Each wire pulley of a spark-cutting machine turns at about 5500 rpm on a spindle in a brass cartridge, and spindle and brass carry pulses of up to 100 V. We need 360 closures a year for the cartridge's rear end, to keep coolant spray out of the bearings and fingers off live metal. Measured from the cartridge's rear face, there is a 17 mm seat 6 mm deep with a bearing at its bottom; the spindle ends level with the face and carries a nut 9.2 mm across its corners. The cartridge is 20 mm in diameter and sits in an insulating bush of 23.9 mm, and for a pulley change the whole unit, closure included, is drawn forward through a 24 mm bore.

This closure must seal and insulate at once, so it is plastic. I choose acetal: it turns cleanly from rod, takes up little water and is springy enough for a press fit. At 360 a year a mould would not pay.

A plug of 17.08 mm goes into the 17 mm seat, and the 0.08 mm of interference holds it without screws or glue. It is 5 mm long in a seat 6 mm deep, so the flange seats first and the plug stays 1 mm off the bearing.

The inside is bored to 13 mm, which leaves nearly 2 mm round the corners of the turning nut. The bore runs 1 mm into the flange, so the spindle's end has 1 mm of air, with a closed wall of 2 mm behind it.

The flange is 23 mm across. It covers the live brass and laps 1.5 mm onto the bush, yet still passes the 24 mm bore when the unit is pulled out.

CAD program (CadQuery, mm):

```python
"""Cartridge cap."""

import cadquery as cq

CAP_SEAT = 17
lead_in = 0.5

# keeps coolant from the bearings and fingers from the live spindle
cap = (
    cq.Workplane("XY", origin=(0, 0, -3))
    .circle(23 / 2)
    .extrude(3)
    .faces("<Z")
    .edges()
    .chamfer(lead_in)
    .faces(">Z")
    .workplane()
    .circle((CAP_SEAT + 0.08) / 2)
    .extrude(5)
    .faces(">Z")
    .edges()
    .chamfer(lead_in)
    .faces(">Z")
    .workplane()
    .hole(13, 6)
)

result = cap
```
